Two small ball bearings carry an encoder's shaft, and something has to keep their outer rings apart and pass a spring's push between them.

Both bearings are 15 x 24 x 5 mm and sit in one straight bore of 24.025 mm. The outer rings' inside is 22 mm across, and the turning inner rings reach 17.9 mm. A wave washer, 19 to 23.6 mm across, lies against the front bearing; it pushes with 18 N when it is squeezed to 1 mm. Bearings, washer and this piece share 17 mm of bore, and the bearings' centres should be at least 10 mm apart so that the code disc doesn't tilt. The piece goes in by hand. One is needed in each of 12,000 encoders a year.

A plain ring is enough, since 18 N hardly loads it. I turn and bore it from 6061 tube and part it off. Aluminium cuts fast and doesn't rust beside the bearings.

Length decides the bearings' distance. With 5 mm of ring and 1 mm of washer between them, the centres stand 5 + 6 = 11 mm apart. The whole row takes 16 mm, within the 17.

Its outside is 23.8 mm, about 0.1 mm clear of the bore all round, so it drops in without jamming. The bore is 20 mm. That clears the turning inner ring by 1 mm on the radius, and still leaves the end face to bear on the outer ring from 22 to about 23.5 mm, where the bearing's corner rounds off. The washer's crests land on the ring's other face. Tumbling takes off the burrs, which could otherwise fall into the bearings.

CAD program (FreeCAD, mm):

```python
"""Bearing spacer."""

import FreeCAD as App
import Part
from FreeCAD import Vector

small_bearing = (15, 24, 5, 17.9, 22)
spacer_l = 5
spacer_play = 0.2


def ring(bore, d, start, end):
    base = Vector(0, 0, start)
    outer = Part.makeCylinder(d / 2, end - start, base)
    return outer.cut(Part.makeCylinder(bore / 2, end - start, base))


spacer_d, spacer_bore = small_bearing[1] - spacer_play, 20

result = ring(spacer_bore, spacer_d, 0, spacer_l)
Part.show(result)
```
